- Turns the steering arm of a micro servo and the spindle of its position sensor.
- Datum: the gear's underside, on its axis, mm; 0° points away from the driver.
- Driver: 7 teeth, module 0.4, shift +0.3, tip radius 1.91, axis 6.0 away, height -0.3 to 4.4. Ratio 7:23.
- Spindle from below: diameter 1.4, round to 1.9, then flatted to 1.1 across up to 3.7, the flat facing 0°.
- Gear below at -0.1; it takes pushes on the arm.
- Housing: inside diameter 10.1, ceiling 5.4; bearing bore 5.1 from 4.9 to 6.2, in a 6.4 mm boss.
- Stops at radius 3.15 to 5.2, above 4.5, faces at ±110.65°; travel to ±95°.
- Arm: 21-tooth, 4.8 mm spline, 2 mm thread-forming screw, above 6.2.
- 0.165 N m stalled, on stops too.
- 500,000 a year.

One acetal moulding runs from the teeth to the spline, so no joint between them can slip. The 23 teeth are 4.2 mm long and carry 165 / 4.6 = 36 N in a stall. Above them a 5.9 mm collar stops against the bearing, a 5 mm journal runs in it, and a 2.2 mm long spline takes the arm, with a 1.6 mm hole for its screw.

The stop lug is two tooth pitches wide and stands at 0°, on teeth that never reach the driver. It rises 0.95 mm above the wheel and overlaps the stops by 0.65 mm.

The spindle's bore is round for 2.2 mm, which steadies the gear. Beyond that a sloping flat wedges onto the spindle's own flat, so the sensor has no play. The bore is 4 mm deep, 0.3 mm past the spindle's tip, so a push on the arm reaches the gear below first. A ring recess 2.2 mm deep cores out the thick hub against sink marks.

The model, in CadQuery:

```python
"""Output gear."""

import math
import cadquery as cq

GEAR_WALL = 0.8
EDGE = 0.15
TOWER_Z = 27
TIP_Z = 29.8
TOWER_DRAFT = 1
STAGES = [
    (0.2, 9, 47, 0.75, 1.21, 4.82, 0.8),
    (0.25, 9, 39, 0.8, 1.52, 5, 1.2),
    (0.4, 7, 23, 0.6, 1.97, 4.8, 2.1),
    (0.4, 7, 23, 0.3, 1.91, 4.85, 4.2),
]
MODULE, PINION, WHEEL, SHIFT, PINION_TIP, WHEEL_TIP, FACE = zip(*STAGES)
CENTRES = [m * (p + w) / 2 for m, p, w in zip(MODULE, PINION, WHEEL)]
PRESSURE_ANGLE = 20
BACKLASH = 0.04  # off the wheels' teeth
SET_BACK = (0.05, 0, 0, 0)  # of the wheels' teeth, tip to root: the first stage is nylon, which swells, and its pinion grows on the shaft
WHEEL_ROOT = (0.2, 0.8, 0.47)
OUTPUT_Z = 20.8
END_PLAY = 0.1
PASSING = 0.2  # between what must neither rub nor be clamped
GATE_WELL = (1.2, 0.15)  # keeps a pin gate's mark below the face: diameter, depth
LEAD_IN = 0.3
SPLINE_D, SPLINE_L = 4.8, 2.2
SPLINE_ROOT, SPLINE_TEETH = 4.4, 21
FLUTE_R, TIP_EDGE = 0.3, 0.5
JOURNAL_D, JOURNAL_TOP = 5, 27.4
HORN_HOLE = 1.6
HORN_DEPTH = 4.4
BEARING_D, BEARING_Z = 6.4, 25.7
COLLAR_D = 5.9
RECESS = (3.2, 5.8, 2.2)  # inner and outer diameter, depth
OUTPUT_GATE_R = 3.8
ROUND_DEPTH = 2.2
KEY_DEPTH = 4
KEY_PLAY, KEY_WEDGE = 0.02, 0.08
LUG_ANGLE = 2 * 360 / WHEEL[3]
TOWER_CEILING_Z = TOWER_Z - GEAR_WALL
ROOT_R = 0.25
SPINDLE_D, SPINDLE_FLAT = 1.4, 1.1


def polar(radius, degrees):
    return radius * math.cos(math.radians(degrees)), radius * math.sin(math.radians(degrees))


def involute_teeth(stage, count, shift, thinning, tip_r, mate_tip_r, root, first):
    """Outline of a spur gear, its first tooth at the angle given. The gaps narrow to round roots, so the teeth stand on broad feet."""
    module, pressure = MODULE[stage], math.radians(PRESSURE_ANGLE)
    clearance, root_height, fullness = root
    base_r = module * count / 2 * math.cos(pressure)
    root_r = CENTRES[stage] - mate_tip_r - clearance * module
    foot_r = max(base_r, root_r + root_height * module)
    half_base = (math.pi / 2 + 2 * shift * math.tan(pressure) - thinning / module) / count + math.tan(pressure) - pressure
    flank = []
    for share in (0, 0.15, 0.4, 0.7, 1):
        radius = foot_r + share * (tip_r - foot_r)
        roll = math.acos(min(1, base_r / radius))
        flank.append((radius, math.degrees(half_base - math.tan(roll) + roll)))
    pitch, foot, tip = 360 / count, flank[0][1], flank[-1][1]
    gap = pitch / 2 - foot
    pull_r = (4 * root_r - polar(foot_r, gap)[0]) / (3 * polar(1, fullness * gap)[0])
    teeth = cq.Workplane("XY").moveTo(*polar(foot_r, first - foot))
    for k in range(count):
        middle = first + k * pitch
        teeth = (
            teeth.spline([polar(r, middle - a) for r, a in flank[1:]], includeCurrent=True)
            .threePointArc(polar(tip_r, middle), polar(tip_r, middle + tip))
            .spline([polar(r, middle + a) for r, a in reversed(flank[:-1])], includeCurrent=True)
            .bezier(
                [polar(pull_r, middle + pitch / 2 + side * fullness * gap) for side in (-1, 1)]
                + [polar(foot_r, middle + pitch - foot)],
                includeCurrent=True,
            )
        )
    return teeth.close()


def wheel_teeth(stage, toward):
    """A stage's wheel, with a gap toward its pinion."""
    back = SET_BACK[stage]
    shift = -SHIFT[stage] - back / MODULE[stage]
    return involute_teeth(stage, WHEEL[stage], shift, BACKLASH, WHEEL_TIP[stage] - back, PINION_TIP[stage] + back, WHEEL_ROOT, toward + 180 / WHEEL[stage])


def sector(inner, outer, start, end):
    middle = (start + end) / 2
    return (
        cq.Workplane("XY")
        .moveTo(*polar(inner, start))
        .lineTo(*polar(outer, start))
        .threePointArc(polar(outer, middle), polar(outer, end))
        .lineTo(*polar(inner, end))
        .threePointArc(polar(inner, middle), polar(inner, start))
        .close()
    )


height = TIP_Z - OUTPUT_Z

# Spline, and the journal that shows above the tower
gear = cq.Workplane("XY").circle(SPLINE_D / 2).extrude(height).faces(">Z").edges().fillet(TIP_EDGE)
flutes = (
    cq.Workplane("XY", origin=(0, 0, height))
    .polarArray(SPLINE_ROOT / 2 + FLUTE_R, 0, 360, SPLINE_TEETH)
    .circle(FLUTE_R)
    .extrude(-SPLINE_L)
)
journal_h = JOURNAL_TOP - OUTPUT_Z
journal = (
    cq.Workplane("XZ")
    .polyline([(0, 0), (JOURNAL_D / 2, 0), (JOURNAL_D / 2, journal_h - EDGE), (SPLINE_D / 2, journal_h), (0, journal_h)])
    .close()
    .revolve(360, (0, 0), (0, 1))
)
gear = gear.cut(flutes).union(journal)

# Wheel, thrust collar, and the stop lug on three teeth that never come into mesh
collar = cq.Workplane("XY").circle(COLLAR_D / 2).extrude(BEARING_Z - END_PLAY - OUTPUT_Z)
gear = gear.union(wheel_teeth(3, 180).extrude(FACE[3])).union(collar)
gear = (
    gear.edges("%CIRCLE")
    .filter(lambda edge: abs(edge.Center().z - FACE[3]) < 0.01 and abs(edge.radius() - COLLAR_D / 2) < 0.01)
    .fillet(ROOT_R)
)
lug = sector(BEARING_D / 2 + PASSING, WHEEL_TIP[3], -LUG_ANGLE / 2, LUG_ANGLE / 2).extrude(TOWER_CEILING_Z - END_PLAY - EDGE - OUTPUT_Z)
gate_well = cq.Solid.makeCone(GATE_WELL[0] / 2 + GATE_WELL[1], GATE_WELL[0] / 2, GATE_WELL[1], cq.Vector(OUTPUT_GATE_R, 0, 0))
recess = (
    cq.Sketch()
    .push([((RECESS[0] + RECESS[1]) / 4, RECESS[2] / 2)])
    .trapezoid((RECESS[1] - RECESS[0]) / 2, RECESS[2], 90 - 2 * TOWER_DRAFT)
    .reset()
    .vertices(">Y")
    .fillet(2 * ROOT_R)
    .reset()
)
gear = gear.union(lug).cut(gate_well).cut(cq.Workplane("XZ").placeSketch(recess).revolve(360, (0, 0), (0, 1)))

# The spindle steadies the gear with its full round section, and is keyed only beyond that, by a flat that wedges out the play.
# The bore is deep enough that a push on the arm goes into the gear below, and not into the spindle
bore = cq.Workplane("XY").circle((SPINDLE_D + KEY_PLAY) / 2).extrude(KEY_DEPTH)
key = (
    cq.Workplane("XZ", origin=(SPINDLE_FLAT - SPINDLE_D / 2, 0, 0))
    .polyline([(KEY_WEDGE, ROUND_DEPTH), (SPINDLE_D / 2, ROUND_DEPTH), (SPINDLE_D / 2, KEY_DEPTH), (-KEY_WEDGE, KEY_DEPTH)])
    .close()
    .extrude(SPINDLE_D / 2, both=True)
)
lead_in = cq.Solid.makeCone((SPINDLE_D + KEY_PLAY + LEAD_IN) / 2, (SPINDLE_D + KEY_PLAY) / 2, LEAD_IN)
gear = gear.cut(bore).union(key).cut(lead_in)

# Hole for the horn's screw
gear = gear.copyWorkplane(cq.Workplane("XY", origin=(0, 0, height))).cskHole(HORN_HOLE, HORN_HOLE + 2 * EDGE, 90, HORN_DEPTH)

result = gear
```
